- Purpose: set how deeply a pinion meshes with the rack of a lifting axis.
- Datum: x runs along the pinion's shaft from the middle of the teeth; y is across it.
- The pinion's bearing housing is bolted to a flat aluminium plate. Its foot covers x = 77 to 150 mm and is 100 mm wide.
- Four M8 screws pass through at x = 90 and 135 mm, y = ±39 mm.
- The shaft's axis is 44 mm above the foot and must be 45 mm from the plate.
- At peak load the teeth push the pinion toward the plate with 1.7 kN, and across it with 4.4 kN.
- The fitter may need another thickness on some machines.
- 60 a year, indoors.

The housing gives 44 mm and the mesh needs 45, so the nominal thickness is 1 mm. A different thickness then corrects the mesh without touching either machined part.

The shim covers the whole foot, 73 x 100 mm. The pinion overhangs the foot by 77 mm, so the tooth force presses hardest on the near edge and tries to lift the far one. Loose washers at the screws would leave that near edge unsupported and crowd the pressure onto small rings.

I cut it from galvanised sheet by laser. Sheet comes at an even thickness, and the zinc keeps rust away without paint, which would creep under the clamped screws. The four holes are 9 mm for M8. The corners are rounded by 2 mm.

CAD program (CadQuery, mm):

```python
"""Mesh shim."""

import cadquery as cq

CLEAR = {4: 4.5, 5: 5.5, 6: 6.6, 8: 9, 10: 11, 12: 13.5, 16: 17.5}  # ISO 273 clearance holes
SHIM_T = 1
HOUSING_X = (17.5, 77, 150)
HOUSING_W = 100
HOUSING_SCREWS = [(x, y) for x in (90, 135) for y in (-39, 39)]


_, foot, end = HOUSING_X
shim = (
    cq.Workplane("XY", origin=((foot + end) / 2, 0, 0))
    .box(end - foot, HOUSING_W, SHIM_T, centered=(True, True, False))
    .edges("|Z")
    .fillet(2)
    .faces(">Z")
    .workplane(origin=(0, 0, SHIM_T))
    .pushPoints(HOUSING_SCREWS)
    .hole(CLEAR[8])
)

result = shim
```
